- Holds the adjustable end of a fixed roller axle, and comes off to change the roller.
- Datum: the front face of a back plate, at axle height; x forward, z up.
- Plate: M6 screws at z 0 and ±26, entering 13.4 mm; 4 mm dowels at z ±13, standing out 6 mm. Screws and dowels lie on one line, 5 mm outside the inner face.
- The cheek must go on and off sideways, along the axle.
- Axle: at x 58, 20 mm round with two upright flats 13.9 mm apart. It must move 4.8 mm up and down here.
- Two lugs, 24 mm wide at the root, are welded to the outer face at x 58, z ±34 to ±40.
- The roller's contact line is at x 107; the web must not touch the cheek.
- Thrust 3,580 N rearward. Wet at times, re-oiled.
- 200 a year.

The slot is 14 mm wide, so the flats slide with 0.1 mm of play, and 32 mm long, which gives the axle 6 mm each way for the 4.8 mm needed. The flats press on about 14 × 10 mm of its side: 3,580 / 140 = 26 MPa, light for S235. The slot's corners have a 3 mm radius.

The plate is 97 × 80 × 10 mm. Its front stays 10 mm behind the contact line, and the front corners are cut off by 20 mm. The height of 80 mm puts the top and bottom edges level with the lugs.

Round dowel holes would stop the cheek from moving sideways. The dowels therefore enter slots, 4.05 mm wide, that open toward the roller; their round ends set the cheek's place.

The outline is laser cut. The rear edge is milled, tapped and slotted, and the axle's slot is milled to width, as both need closer sizes than a laser gives in 10 mm plate.

CAD program (build123d, mm):

```python
"""Near cheek. Forward is -x here, against the brief's +x, so the axle lies at x = -58; z is up from axle height."""

import math
from build123d import *

LEAD_IN = 0.5
DRILL_ANGLE = 140
M6 = (6, 1, 5)
DRILL_ON = 4  # pitches that a blind hole is drilled past its thread
DOWEL_ROOM = 0.5  # under each end of a dowel
FORK_H = 80
FORK_T = 10
CHEEK_L, CHEEK_CORNER = 97, 20
CHEEK_SCREW_PITCH = 26
CHEEK_THREAD = 16
CHEEK_DOWEL = (4, 12)  # m6 in the back plate, midway between the screws
DOWEL_SLOT_PLAY = 0.05  # across every dowel slot; a cheek slides onto its dowels along the axle, and stops on them
AXLE_X = 58  # ahead of the back plate
SLOT_W, SLOT_L, SLOT_R = 14, 32, 3  # the axle's crown lands in the slot's end before its edges meet the corners
SIDES = (-1, 1)
CHEEK_SCREW_Z = [k * CHEEK_SCREW_PITCH for k in (-1, 0, 1)]
CHEEK_DOWEL_Z = [s * CHEEK_SCREW_PITCH / 2 for s in SIDES]
REARWARD = (0, 90, 0)


def tan(degrees):
    return math.tan(math.radians(degrees))


def drill_point(d):
    return d / 2 / tan(DRILL_ANGLE / 2)


def half_section(*points):
    """Half of a round piece's section, as (diameter, z)."""
    with BuildSketch(Plane.XZ) as section:
        with BuildLine():
            Polyline([(d / 2, z) for d, z in points], close=True)
        make_face()
    return section.sketch


def round_cut(*points):
    """A stepped hole from z = 0 down, as (diameter, depth)."""
    last_d, last_depth = points[-1]
    flat_floor = [(0, -last_depth)] if last_d else []
    with BuildPart() as hole:
        revolve(half_section((0, 0), *[(d, -depth) for d, depth in points], *flat_floor), Axis.Z)
    return hole.part


def mouth(d, edge=LEAD_IN):
    return [(d + 2 * edge, 0), (d, edge)]


def tapped_hole(thread, depth):
    d, pitch, core = thread
    drilled = depth + DRILL_ON * pitch
    return round_cut(*mouth(d, pitch / 4), (d, depth), (core, depth), (core, drilled), (0, drilled + drill_point(core)))


def dowel_depth(dowel):
    return dowel[1] / 2 + DOWEL_ROOM


def cheek_blank(inward):
    """The edge that meets the back plate lies at x = 0; its dowel slots open toward the roller, on that side in y."""
    half, face = (CHEEK_DOWEL[0] + DOWEL_SLOT_PLAY) / 2, inward * FORK_T / 2
    with BuildPart() as cheek:
        with BuildSketch(Plane.XZ) as outline:
            Rectangle(CHEEK_L, FORK_H, align=(Align.MAX, Align.CENTER))
            chamfer(outline.vertices().group_by(Axis.X)[0], CHEEK_CORNER)
        extrude(amount=FORK_T / 2, both=True)
        with Locations(*[Location((0, 0, z), REARWARD) for z in CHEEK_SCREW_Z]):
            add(tapped_hole(M6, CHEEK_THREAD), mode=Mode.SUBTRACT)
        with BuildSketch(Plane.YZ), Locations(*[(0, z) for z in CHEEK_DOWEL_Z]):
            Circle(half)
            flank = [(0, half), (face - inward * LEAD_IN, half), (face, half + LEAD_IN)]
            Polygon(*[*flank, *[(y, -z) for y, z in flank[::-1]]][::-inward], align=None)
        extrude(amount=-dowel_depth(CHEEK_DOWEL), mode=Mode.SUBTRACT)
    return cheek.part


with BuildPart() as cheek:
    add(cheek_blank(1))
    with BuildSketch(Plane.XZ), Locations((-AXLE_X, 0)):
        RectangleRounded(SLOT_W, SLOT_L, SLOT_R)
    extrude(amount=FORK_T, both=True, mode=Mode.SUBTRACT)

result = cheek.part
```
